The upper-arm strap of a wearable support needs a soft outer cover where its two lengths of 25 mm webbing meet. Distances count along the strap from the rivet that holds it to the arm shell, under a 15 mm washer. The short anchor webbing ends at 86 mm and the long webbing begins at 118 mm; a 2 mm lining joins them and takes the pull of up to 67 N. An elastic loop made for a 38 mm wide strap must slide on to the cover from its far end. Wearers grip it, sweat on it and wipe it down. 150 pieces are required yearly.

The cover spans both webbing ends and cushions them. It is cut from closed-cell foam with fabric bonded to its outer face, 4 mm in all, which bends with the strap. The foam soaks up no sweat, and the fabric stands gripping and wiping.

It starts 45 mm from the rivet, well clear of the washer, and leaves the anchor webbing bare to bend at the shell. It ends at 157 mm, so it overlaps the anchor by 41 mm and the long webbing by 39 mm.

The width is 38 mm, the size the elastic loop is made for. Over the last 14 mm it narrows to 26 mm, with rounded corners, so that the loop rides on without catching.

A box of stitches 20 mm long and 20 mm wide, with both diagonals, lies over the long webbing. It stays inside the webbing's 25 mm, so every stitch finds it.

A second box of the same size and pattern, from 60 to 80 mm from the rivet, is sewn through cover, lining and anchor. With the first box alone, no stitch would hold the anchor webbing to the lining, and the strap couldn't take its 67 N. Each box has 4 x 20 + 2 x 28.3 = 137 mm of seam, or 45 stitches of 3 mm. The pull loads each with 1.5 N, and stout polyester thread bears tens of newtons.

The model, in CadQuery:

```python
"""Open outer pad: the cover, on a strap that hangs open. x runs along the strap and starts 26.2 mm past the rivet; z = 0 is the long webbing's underside, and the cover lies above it."""

import math
import cadquery as cq

PAD_T = 5
FACING_T = 1
WEB_T = 1.2
SEAM = (1, 0.25)  # a line of stitches: width and depth
FACE = PAD_T + FACING_T
ARM_STRAP_OUTER = [(19, -19, 6), (117, -19, 10), (131, -13, 3), (131, 13, 3), (117, 19, 10), (19, 19, 6)]
ARM_LINING_T = 2
ANCHOR_STITCH = (34, 54, 20)  # the box of stitches through the anchor webbing: start, end and width
ARM_STITCH = (106, 126, 20)  # the same through the long webbing

OUTER_PAD_Z = WEB_T / 2
thickness = FACE - ARM_LINING_T
height = WEB_T / 2 + OUTER_PAD_Z + ARM_LINING_T


def box_stitch(start, end, width):
    """The grooves of a box of stitches with both diagonals, in the top of the pad."""
    length = end - start
    plane = cq.Workplane("XY", origin=((start + end) / 2, 0, height + thickness - SEAM[1]))
    grooves = plane.rarray(1, width, 1, 2).rect(length, SEAM[0]).extrude(2 * SEAM[1])
    grooves = grooves.union(plane.rarray(length, 1, 2, 1).rect(SEAM[0], width).extrude(2 * SEAM[1]))
    # the diagonals end inside the grooves of the sides
    diagonal = math.hypot(length, width) - SEAM[0]
    angle = math.degrees(math.atan2(width, length))
    for turn in (angle, -angle):
        grooves = grooves.union(
            plane.transformed(rotate=(0, 0, turn)).rect(diagonal, SEAM[0]).extrude(2 * SEAM[1])
        )
    return grooves


piece = (
    cq.Workplane("XY", origin=(0, 0, height))
    .polyline([(x, y) for x, y, _ in ARM_STRAP_OUTER])
    .close()
    .extrude(thickness)
)
for x, y, radius in ARM_STRAP_OUTER:
    corner = cq.selectors.NearestToPointSelector((x, y, height + thickness / 2))
    piece = piece.edges("|Z").edges(corner).fillet(radius)

result = piece.cut(box_stitch(*ANCHOR_STITCH)).cut(box_stitch(*ARM_STITCH))
```
